- The turning column in the focus drive of a pair of opera glasses: it joins the finger wheel to the drive nut.
- z = 0 is the shoulder that faces the rear bridge, positive toward the eye.
- Rear bridge: hole Ø9.0, 2.10 mm between its thrust faces; end play 0.15 mm.
- Nut bush: M7.5 x 0.5 male thread, nose 3.4 mm long, with a Ø11 flange that closes the journal's end.
- A rod's head, Ø6.15 and 6 mm long, slides inside between z = -15.15 and -1.15 and needs guiding.
- Wheel: bore Ø9, 3 mm wide, slid on from the front, to sit close to the rear bridge.
- Front end: takes an M2 pivot screw with a Ø2.75 shoulder. The front bridge's face is at z = -26.9.
- Loads: 0.3 N m at the wheel, 50 N thrust.
- Greased, indoors. Yearly need: 300.

Everything here is round and shares one axis, so it is turned, bored and tapped from C360 brass bar.

The journal is Ø8.95 and 2.25 mm long, which gives 0.05 mm of play in the hole and 0.15 mm along the axis once the bush closes it. A Ø11 flange, 0.6 mm thick, takes the thrust in front of the bridge.

The wheel passes over the Ø7.5 body and up a short cone onto a Ø8.9 seat, where 0.05 mm all round is left for solder. The flange stops it.

A Ø6.2 bore guides the rod's head with 0.05 mm of play. It runs to z = -20, nearly 5 mm beyond the head's furthest point, and leaves a 0.65 mm wall in the body. The last 5 mm stay solid but for the M2 thread of the pivot screw. The body ends at z = -25, 1.9 mm clear of the front bridge.

CAD program (CadQuery, mm):

```python
"""Focus sleeve. Its journal runs in the rear bridge, from z = 0 on; its plain bore guides the rod's head."""

import cadquery as cq

EDGE = 0.3  # chamfers
PITCH = 0.5
PLAY = 0.05
GLUE = 0.05  # bond line
SLEEVE_D, SLEEVE_L = 7.5, 25
WHEEL_W = 3
SLEEVE_BORE = 6.2
SLEEVE_BORE_L = 20
JOURNAL_D = 9
JOURNAL_L = 2.25
WHEEL_BORE = 9
LEAD_IN = 0.4
THRUST_D = 11
THRUST_T = 0.6
BUSH_THREAD = 7.5
BUSH_L = 3.4
SCREW = 2
BUSH_TAPPED_Z = JOURNAL_L - BUSH_L - 1.5 * PITCH
BUSH_DRILLED_Z = BUSH_TAPPED_Z - 1.5 * PITCH - PLAY
WHEEL_SEAT_D = WHEEL_BORE - 2 * GLUE

seat = -THRUST_T - WHEEL_W
profile = [
    (0, -SLEEVE_L),
    (SLEEVE_D / 2 - EDGE, -SLEEVE_L),
    (SLEEVE_D / 2, -SLEEVE_L + EDGE),
    (SLEEVE_D / 2, seat - LEAD_IN),
    (WHEEL_SEAT_D / 2, seat),
    (WHEEL_SEAT_D / 2, -THRUST_T),
    (THRUST_D / 2, -THRUST_T),
    (THRUST_D / 2, 0),
    ((JOURNAL_D - PLAY) / 2, 0),
    ((JOURNAL_D - PLAY) / 2, JOURNAL_L),
    (0, JOURNAL_L),
]

sleeve = (
    cq.Workplane("XZ")
    .polyline(profile)
    .close()
    .revolve(360, (0, 0, 0), (0, 1, 0))
    .faces(">Z").workplane()
    .hole(SLEEVE_BORE, JOURNAL_L + SLEEVE_BORE_L)
    .faces(">Z").workplane()
    .hole(BUSH_THREAD - PITCH, JOURNAL_L - BUSH_DRILLED_Z)
    .faces(">Z").workplane()
    .hole(BUSH_THREAD, JOURNAL_L - BUSH_TAPPED_Z)
    .faces(">Z").workplane()
    .hole(SCREW)
)

result = sleeve
```
